The grapple's only cylinder works at 200 bar with a 63 mm piston. We need its barrel, 300 a year.

Positions are from the mouth's face. A gland screws in with an M68 x 1.5 thread on its first 18 mm; its O-ring seals in the 63 mm bore between 29 and 35 mm deep. At the other end, 274 mm away, a cap with a 63 mm spigot is welded on and must carry the full end load.

Two oil ports are welded to the outside, over 8 mm oil ways at 46 and 246 mm, set 40° apart round the tube. Ports and cap will be cut to suit your outside diameter. At full stroke the piston pushes on the gland with 62 kN. The barrel swings between side plates, and up to 90 mm of diameter is free.

The mouth decides the wall. Its thread relief is 68.4 mm wide, and with 78 mm outside 4.8 mm remain: 62,000 N / 1,104 mm² = 56 MPa. Along the bore the wall is 7.5 mm, and 200 bar stresses its inner face to 95 MPa. S355 tube is ample and welds well.

The thread stays outside the oil, because the gland seals deeper in. Between 23 and 27 mm a cone narrows from 66 to 63 mm and leads the O-ring into the bore unharmed.

The far end is bevelled from 78 down to 66 mm for a V seam with the cap. Welding the ports pulls the tube out of round, so they go on first; then the mouth is threaded and the bore honed, and the cap closes the tube last.

The part in build123d (millimetres):

```python
"""Barrel. z = 0 is the mouth, and the tube runs toward -z.
BARREL_FROM, BARREL_TO and the ports' places count from the pivot that the barrel swings on, 310 mm behind the mouth."""

from build123d import *

LEAD_IN = 0.5
BARREL_D, BARREL_TO = 78, 310
BORE, BARREL_FROM = 63, 36
BARREL_L = BARREL_TO - BARREL_FROM
SEAM_ROOT_D, SEAM_W = 66, 3.5               # bevel on barrel and cap for their V seam
GLAND_THREAD = 68
MOUTH_L, MOUTH_RELIEF_D, MOUTH_RELIEF_W, MOUTH_CONE_D, MOUTH_CONE_L = 23, 68.4, 4, 66, 4
OIL_HOLE = 8
OIL_HOLE_AT = -6
FRONT_PORT, REAR_PORT = (270, -25), (70, 15)        # place and lean: the rear port's hose passes beside the front port


def polar(length, degrees):
    return Vector(length, 0).rotate(Axis.Z, degrees)


def half_section(points):
    """What is revolved about z, from points (diameter, z)."""
    with BuildSketch(Plane.XZ, mode=Mode.PRIVATE) as half:
        Polygon(*[(d / 2, z) for d, z in points], align=None)
    return half.sketch


def ring(d0, d1, start, width):
    return half_section([(d0, start), (d1, start), (d1, start + width), (d0, start + width)])


with BuildPart() as barrel:
    revolve(half_section([(BORE, -BARREL_L), (SEAM_ROOT_D, -BARREL_L), (BARREL_D, SEAM_W - BARREL_L), (BARREL_D, 0),
                          (GLAND_THREAD + 2 * LEAD_IN, 0), (GLAND_THREAD, -LEAD_IN), (GLAND_THREAD, -MOUTH_L),
                          (MOUTH_CONE_D, -MOUTH_L), (BORE, -MOUTH_L - MOUTH_CONE_L)]))
    revolve(ring(BORE, MOUTH_RELIEF_D, -MOUTH_L, MOUTH_RELIEF_W), mode=Mode.SUBTRACT)
    for at, lean in (FRONT_PORT, REAR_PORT):
        with BuildSketch(Plane((0, 0, at + OIL_HOLE_AT - BARREL_TO), z_dir=polar(1, 90 + lean))):
            Circle(OIL_HOLE / 2)
        extrude(amount=BARREL_D, mode=Mode.SUBTRACT)

result = barrel.part
```
